Two legs carry the climbing half of a low conveyor for paper offcuts. Each stands between a castor and a frame bracket; heights count from the floor.

- Castor: its top is at 70 mm, with an M8 bolt standing 14 mm out of it on the leg's centre line.
- Bracket: a foot of 40 × 40 mm, 8 mm thick, with its underside at 202 mm. One countersunk M8 × 30 screw comes down through its middle.
- Tie: a 40 × 40 mm slot profile with an M8 thread in its end butts on the leg's inner face, centred at 92 mm. It is slid up between the standing legs before the castors go on, with its end screws already in and a 16 × 36 mm anti-twist plate, 2 mm thick, under each head. The screws are then tightened from outside with a 5 mm key.

Machine and load weigh 610 N. On an uneven floor two diagonal wheels may carry it all, so allow 305 N a leg. Dry, dusty, indoors. We need 300 a year.

The tie has to slide in from below and still be tightened from outside, and that decides the section. I use 40 × 40 mm slot profile in 6063-T6, sawn to 132 mm. The tie's screw head runs up inside the slot, whose mouth is 8.2 mm wide, and clamps its plate behind the 4.5 mm lips. A 7 mm hole right through the leg, 22 mm above its lower end, lets the key reach that screw.

The profile's 6.8 mm core is the tapping size for M8, so both ends are simply tapped. The lower thread is 16 mm deep for the castor's 14 mm bolt, and stops 2.5 mm short of the key hole. The upper one is 25 mm deep, as the bracket's screw reaches 22 mm past the foot.

Strength decides nothing here: 305 N on about 680 mm² at the key hole is less than 0.5 MPa. A stock profile also needs no tooling.

CAD program (OpenSCAD, mm):

```openscad
// Leg. z = 0 is its lower end, 70 mm above the floor; the tie lies along y.

$fn = 96;

CORE = 6.8;  // tap drill of M8
LEG_W = 40;
LEG_Z = [70, 202];
LEG_L = LEG_Z[1] - LEG_Z[0];
PROFILE_R = 4;
VOID_D = 5.5;
VOID_PITCH = 29.5;
// slot I8
GROOVE_MOUTH = 8.2;
GROOVE_LIP = 4.5;
GROOVE_W = 20;
GROOVE_FLOOR = 12.25;
GROOVE_BEVEL = 4.5;
COVER_W = 12;
COVER_T = 0.8;
TIE_Z = 92;
KEY_HOLE = 7;
CORE_THREAD = 25;
STEM_THREAD = 16;
eps = 0.01;


// Completes half an outline with its mirror image across the x axis.
function both_ends(half) =
    concat(half, [for (i = [len(half) - 1 : -1 : 0]) [half[i][0], -half[i][1]]]);


// Profile 40 x 40 with four slots I8, and a core that is tapped M8.
module profile_section() {
    groove = [
        [eps, COVER_W / 2],
        [-COVER_T, COVER_W / 2],
        [-COVER_T, GROOVE_MOUTH / 2],
        [-GROOVE_LIP, GROOVE_MOUTH / 2],
        [-GROOVE_LIP, GROOVE_W / 2],
        [GROOVE_BEVEL - GROOVE_FLOOR, GROOVE_W / 2],
        [-GROOVE_FLOOR, GROOVE_W / 2 - GROOVE_BEVEL]
    ];
    difference() {
        offset(r = PROFILE_R)
            square(LEG_W - 2 * PROFILE_R, center = true);
        for (a = [0 : 90 : 270])
            rotate(a)
                translate([LEG_W / 2, 0])
                    polygon(both_ends(groove));
        for (x = [-1, 1], y = [-1, 1])
            translate([x, y] * VOID_PITCH / 2)
                circle(d = VOID_D);
        circle(d = CORE);
    }
}


module profile_bar(length, lower_thread) {
    difference() {
        linear_extrude(length)
            profile_section();
        translate([0, 0, -eps])
            cylinder(d = 8, h = lower_thread + eps);
        translate([0, 0, length - CORE_THREAD])
            cylinder(d = 8, h = CORE_THREAD + eps);
    }
}


difference() {
    profile_bar(LEG_L, STEM_THREAD);
    // lets the key reach the tie's screw
    translate([0, 0, TIE_Z - LEG_Z[0]])
        rotate([90, 0, 0])
            cylinder(d = KEY_HOLE, h = LEG_W + 2 * eps, center = true);
}
```
